The front of our quadcopter's camera is still open. Please design the piece that closes it, carries the sensor board and protects the lens. Datum: the case's front face, on the lens axis, forward positive.

The case is an octagon, 36 mm wide with 7 mm cut corners and 1.2 mm walls. It is parted by a seam at mid-height, from which its left and right sides lean in by 0.6 mm up to the cut corners. The sensor board's front is at -9.2 mm, with screw holes 10.5 mm above and below the axis for 2 mm screws driven from behind. The case's halves close round the board and hold it: upright screw posts, up to 7 mm thick, stand before it, 11.5 mm to each side with their axes at -5.7 mm, and ribs stand 0.2 mm behind it. The lens is 8 mm across up to 2.6 mm, then 3.4 mm across, and its tip is at 5.3 mm. A status light must show 9 mm to the left and 14 mm below. A bright trim ring, 23.4 mm inside, 26 mm outside and 1.4 mm thick, decorates the front.

The camera may land nose first on grass. Yearly need: 20,000.

The lens has to look out but never touch the ground, so a round nose stands 8 mm ahead of the case. The lens tip is 2.7 mm behind its rim, at the bottom of a stepped funnel, and looks through a 3.6 mm hole. That keeps it off flat ground, but through an open hole blades of grass would still reach it and scratch it. So a clear disc of hard-coated polycarbonate, 8 mm across and 1 mm thick, is glued to the flat round the hole; it clears the lens by 0.3 mm and stays 1.4 mm behind the rim.

Behind the nose an octagonal plate continues the case's outline. Eight ribs, two on each of its four long sides, reach 2 mm into the case; set in by 1.35 mm, they have 0.15 mm of play and centre the bezel.

Two bosses run back to -9.2 mm and take the board's screws in holes 13 mm deep, which taper from 1.6 to 1.4 mm. Lens and hole are thus lined up by one part. The same screws keep the bezel in place, since the case holds the board.

The trim ring lies in a seat 0.4 mm deep, which centres it for gluing. A 1.8 mm hole shows the light, and four notches mark the nose's edge. Straight behind that hole, though, stands one of the case's posts, which would hide a light placed on the board at the same 9 mm. The sensor board's designer is therefore asked to put the light 6 mm to the left and 14 mm below; from there it shines past the post with 0.7 mm to spare. It leaves the hole about 13° to the left, however, and would not be seen from straight ahead, so a plug of frosted clear plastic, 1.7 mm across and 1.7 mm long, is glued into the hole to spread the light.

It is moulded in ABS and hollowed from behind to cool evenly: but for the roots of the bosses, its walls are 1.2 to 1.8 mm thick. A solid rim with a full collar would be 2.8 mm thick, so the plate's rim is cored from behind, 2.3 mm deep, which leaves up to 1.4 mm of wall, and ribs 0.8 mm thick do the collar's work.

With screw holes only 6 mm deep, the bosses would be solid ahead of them, 4.6 mm thick for 8 mm, and leave sink marks in the funnel. At 13 mm the holes end about 1.8 mm behind the funnel. Beside their ends the roots of the bosses are still up to 3.3 mm thick and may sink a little, so the funnel is given a matt texture, on which a shallow mark shows less.

A nose with a side wall of over 2 mm would leave a slit beside each boss, 0.3 mm wide at its mouth, which needs a blade of steel too thin to last; filled, it would become a lump over 4 mm thick. The side wall is therefore thinned from within, except behind the notches. That opens the slit to 1.5 mm at its mouth and 0.5 mm at its bottom.

The model, in build123d; the clear disc and the frosted plug are pieces of their own:

```python
"""Bezel. z = 0 lies on the case's front; +z looks ahead, +y is up and +x is the camera's own left."""

from math import radians, tan
from build123d import *

WALL = 1.2  # of the camera's case
DRAFT = 1.0
PILOT_D = 1.6
BOSS_D = 4.6
PILOT_L = 13  # deeper than the screws need, to core the bosses
CAMERA_W = 36
CAMERA_CORNER = 7
CAMERA_FRONT = -26
LAMP_AT, LAMP_D = (9, -14), 1.8
BEZEL_H = 8
RING_R = (11.7, 13)
SENSOR_Y = -16.8
SENSOR_SCREW_PITCH = 21


def slope(angle):
    return tan(radians(angle))


def both_sides(*spots):
    return [(u, side * v) for u, v in spots for side in (1, -1)]


def peg(d, z0, z1, spots=((0, 0),), draft=DRAFT, mode=Mode.ADD):
    """Round bosses or cored holes: d across at z0, narrowing by the draft toward z1."""
    height = abs(z1 - z0)
    radii = (d / 2, d / 2 - height * slope(draft))[::1 if z1 > z0 else -1]
    with Locations(*[(x, y, (z0 + z1) / 2) for x, y in spots]):
        Cone(*radii, height, mode=mode) if draft else Cylinder(d / 2, height, mode=mode)


def bore(d, z0, z1, spots=((0, 0),)):
    peg(d, z0, z1, spots, 0, Mode.SUBTRACT)


def block(length, width, z0, z1, spots=((0, 0),), draft=DRAFT, corner=0, mode=Mode.ADD):
    """Ribs, pads or pockets: length by width at z0, narrowing by the draft toward z1."""
    with BuildPart() as one:
        for z, less in ((z0, 0), (z1, 2 * abs(z1 - z0) * slope(draft))):
            with BuildSketch(Plane.XY.offset(z)):
                RectangleRounded(length - less, width - less, corner - less / 2) if corner else Rectangle(length - less, width - less)
        loft(ruled=True)
    with Locations(*spots):
        add(one.part, mode=mode)


def turned(points, mode=Mode.ADD):
    """A body of revolution about z from (radius, z) points."""
    with BuildSketch(Plane.XZ) as profile:
        Polygon(*points, align=None)
    revolve(profile.sketch, Axis.Z, mode=mode)


def octagon(plane, inset):
    """The camera's section; its sides lean in from the seam."""
    half, flat, lean = CAMERA_W / 2 - inset, CAMERA_W / 2 - CAMERA_CORNER - 0.41 * inset, 0.6
    right = [(flat, -half), (half - lean, -flat), (half, 0), (half - lean, flat), (flat, half)]
    with BuildSketch(plane) as section:
        Polygon(*right, *[(-x, -y) for x, y in right], align=None)
    return section.sketch


back, bosses = CAMERA_FRONT - SENSOR_Y, both_sides((0, SENSOR_SCREW_PITCH / 2))
with BuildPart() as room:
    loft([octagon(Plane.XY.offset(z), inset) for z, inset in ((-3, 1.05), (2.3, 1.5), (2.9, 2.9))], ruled=True)  # cores the plate's rim
    block(0.8, 2.7, -2.5, 3, both_sides((-5, 15.65), (5, 15.65)), -0.6, mode=Mode.SUBTRACT)  # these two leave the ribs that centre the bezel
    block(2.7, 0.8, -2.5, 3, both_sides((-15.65, 9), (15.65, 9)), -0.6, mode=Mode.SUBTRACT)
    turned([(0, 2), (14.6, 2), (13.35, 6.4), (12, 6.4), (8.4, 2.9), (3.4, 2.9), (3.2, 4.4), (0, 4.4)])
    with PolarLocations(15.4, 4, start_angle=45):  # leaves a wall behind the notches
        block(5.2, 9, 3.9, BEZEL_H, draft=-DRAFT, mode=Mode.SUBTRACT)
    peg(BOSS_D - 0.2, back, BEZEL_H, bosses, -0.6, Mode.SUBTRACT)
with BuildPart() as bezel:
    loft([octagon(Plane.XY.offset(z), inset) for z, inset in ((0, 0), (2.6, 0.1), (4.6, 1.6))], ruled=True)
    extrude(octagon(Plane.XY.offset(-2), WALL + 0.15), 2)  # of this the room leaves only the ribs
    turned([(0, 4), (15.6, 4), (15.6, 4.6), (13.9, BEZEL_H), (0, BEZEL_H)])
    with PolarLocations(15.4, 4, start_angle=45):  # notches that mark the nose's edge
        block(2.6, 6.5, 5.2, BEZEL_H + 1, draft=-3, mode=Mode.SUBTRACT)
    turned([(0, 5.6), (4.3, 5.6), (4.6, 4.2), (7.4, 4.2), (7.6, 5), (8.6, 5.2), (RING_R[0] - 0.5, BEZEL_H), (0, BEZEL_H)], Mode.SUBTRACT)  # funnel; the clear disc is glued to its flat
    turned([(RING_R[0] - 1.2, BEZEL_H - 0.4), (RING_R[1] + 0.05, BEZEL_H - 0.4), (RING_R[1] + 0.05, BEZEL_H), (RING_R[0] - 1.2, BEZEL_H)], Mode.SUBTRACT)
    add(room.part, mode=Mode.SUBTRACT)
    peg(BOSS_D - 0.2, back, 0, bosses, -0.6)
    peg(PILOT_D, back, back + PILOT_L, bosses, 0.44, Mode.SUBTRACT)
    bore(3.6, 0, BEZEL_H)
    bore(LAMP_D, 2, 5, [LAMP_AT])  # the frosted plug is glued in here

result = bezel.part
```
